Eight M6 bolts hold the seat's bracket to two square rails at the front of a patient trainer. Each bolt passes right through a rail, 32 × 32 mm with 3 mm walls, and would squeeze it flat. Design the piece that stops this.

Taking the rail's front face as zero, the bolt runs square to it and leaves at 32 mm, where an 8 mm plate is clamped on. The bolts stand in pairs, 15 mm apart in height. The button head is 10.5 mm across.

Each bolt is tightened to 4 kN, and the seat pulls on it with about 1.7 kN. The rail is painted and used indoors. Yearly need: 1,600.

A plain tube through the rail carries the clamp force from face to face, so the rail's walls don't have to. It is 32 mm long, flush with both faces, and its 6.6 mm bore clears an M6 bolt.

The outside is 10 mm. That sits under the 10.5 mm head and leaves 5 mm of rail wall between two holes that are 15 mm apart.

The head laps the rail's 10 mm hole by only 0.25 mm, so the seat's pull could draw it through. The sleeve is therefore welded to the rail all round at both ends, and dressed flush before the rail is painted. The outer chamfers make each weld 0.5 mm deep, and the pull shears the two with 1,700 / 31.4 = 54 MPa.

The ends are the weakest place, because 0.5 mm chamfers inside and out narrow the face to a ring from 7.6 to 9 mm. That is 18.2 mm², so 4 kN presses it with 219 MPa, just under the 235 of mild steel. With the seat's pull the head can press with up to 5.7 kN, which is 313 MPa and too much for the bare ring. The weld fills the outer chamfer and widens the ring to 10 mm, or 33.2 mm², which brings this down to 172 MPa. The full wall behind it sees at most 5,700 / 44.3 = 129 MPa. It is turned from bar.

CAD program (build123d, mm):

```python
"""Rail sleeve."""

from build123d import *

BREAK = 0.5  # lead-in chamfer of turned pieces
CLEAR = {3: 3.4, 4: 4.5, 5: 5.5, 6: 6.6, 8: 9, 10: 11, 12: 13.5}
RAIL = (32, 32, 3)
RAIL_SLEEVE = [(10, RAIL[0])]


def outline(points, radius):
    """A polygon with rounded corners; radius is one for all, or one for each corner."""
    radii = radius if isinstance(radius, (list, tuple)) else [radius] * len(points)
    with BuildSketch() as shape:
        with BuildLine():
            Polyline(*points, close=True)
        make_face()
        for point, r in zip(points, radii):
            if r:
                fillet(shape.vertices().sort_by_distance((*point, 0))[0], r)
    return shape.sketch if shape.face().normal_at().Z > 0 else Sketch([-shape.face()])


def spin(points, mode=Mode.ADD):
    """Revolves (radius, z) points about z."""
    revolve(Plane.XZ * outline(points, 0), Axis.Z, mode=mode)


def stepped(steps, bevel=BREAK):
    """The (radius, z) profile of a turned piece, with a lead-in on each outside corner, and a bevel on each shoulder that faces z = 0."""
    points, z = [], 0
    sizes = [0, *(d for d, _ in steps), 0]
    for before, (d, length), after in zip(sizes, steps, sizes[2:]):
        edge = bevel if before else BREAK
        points += [(d / 2 - edge, z), (d / 2, z + edge)] if d > before else [(d / 2, z)]
        z += length
        points += [(d / 2, z - BREAK), (d / 2 - BREAK, z)] if d > after else [(d / 2, z)]
    return points


def long(steps):
    return sum(length for _, length in steps)


def turn(steps, bore=0, bevel=BREAK):
    """A turned piece from z = 0 up, bored or tapped right through."""
    end = long(steps)
    inside = [(bore / 2 + BREAK, end), (bore / 2, end - BREAK), (bore / 2, BREAK), (bore / 2 + BREAK, 0)] if bore else [(0, end), (0, 0)]
    spin(stepped(steps, bevel) + inside)


with BuildPart() as sleeve:
    turn(RAIL_SLEEVE, CLEAR[6])

result = sleeve.part
```
